The knuckles of our robot hand turn on hardened pins, 3.995 to 4.012 mm in diameter, in aluminium parts. Each end of each axis needs a bearing that fits every such place.

Housing: a 5.53 mm hole, in the shallowest case 2.1 mm deep to a shoulder. The next part slides against the bearing and pushes it sideways. It is either a pulley, 0.525 mm from the face on which the bearing rests, which in places lies in a 7.2 mm recess, or a lug at 0.6 mm.

In a full grasp one bearing takes 280 N radially while the joint swings slowly through up to 100 degrees. Greased, no seals, clean lab air. There are sixteen in a hand, so 320 a year.

A ball bearing for 280 N doesn't fit in a 5.5 mm hole, and the motion is slow, so a plain bush is right. Phosphor bronze runs well, greased, on a hard pin.

The outside is 5.5 mm, which leaves 0.03 mm for adhesive: a press fit would close the thin wall on the pin. The body is 2 mm long, for the 2.1 mm hole. The bore is 4.04 mm, or 0.028 mm over the largest pin.

A flange of 7 × 0.5 mm takes the side thrust. It enters the 7.2 mm recess, and leaves 0.025 mm of play to a pulley and 0.1 mm to a lug. The bore goes on through it, so 2.3 mm carry once the 0.2 mm chamfer at its mouth is taken off: 280 / (4 × 2.3) = 30 MPa.

Bore, seat and flange are turned in one chucking, so they are true to each other.

CAD program (build123d, mm):

```python
"""Pivot bush. It runs greased on a hardened pin, and its flange takes the thrust."""

import math
from build123d import *

PIVOT_D = 5.5
PIVOT_BORE = 4.04
PIVOT_L = 2
PIVOT_FLANGE_D = 7
PIVOT_FLANGE_T = 0.5
PLAY = 0.2


def outline(plane, corners):
    """A sketch through corners (u, v) or (u, v, radius)."""
    points, runs = [Vector(*c[:2]) for c in corners], []
    for k, corner in enumerate(corners):
        here, radius = points[k], corner[2] if len(corner) > 2 else 0
        back, on = (points[k - 1] - here).normalized(), (points[(k + 1) % len(points)] - here).normalized()
        half = math.radians(back.get_angle(on)) / 2
        reach = radius / math.tan(half)
        runs.append([here + back * reach, here + (back + on).normalized() * (radius / math.sin(half) - radius), here + on * reach] if radius else [here])
    with BuildSketch(plane) as sketch:
        with BuildLine():
            for k, run in enumerate(runs):
                if (run[0] - runs[k - 1][-1]).length > 1e-6:
                    Line(runs[k - 1][-1], run[0])
                if len(run) == 3:
                    ThreePointArc(*run)
        make_face()
    return sketch.sketch


def turned(corners):
    """Revolves corners (radius, z) about z."""
    revolve(outline(Plane.XZ, corners), Axis.Z)


PIVOT_SECTION = [(PIVOT_BORE / 2, -PIVOT_L), (PIVOT_D / 2, -PIVOT_L), (PIVOT_D / 2, 0), (PIVOT_FLANGE_D / 2, 0), (PIVOT_FLANGE_D / 2, PIVOT_FLANGE_T),
                 (PIVOT_BORE / 2 + PLAY, PIVOT_FLANGE_T), (PIVOT_BORE / 2, PIVOT_FLANGE_T - PLAY)]

with BuildPart() as bush:
    turned(PIVOT_SECTION)

result = bush.part
```
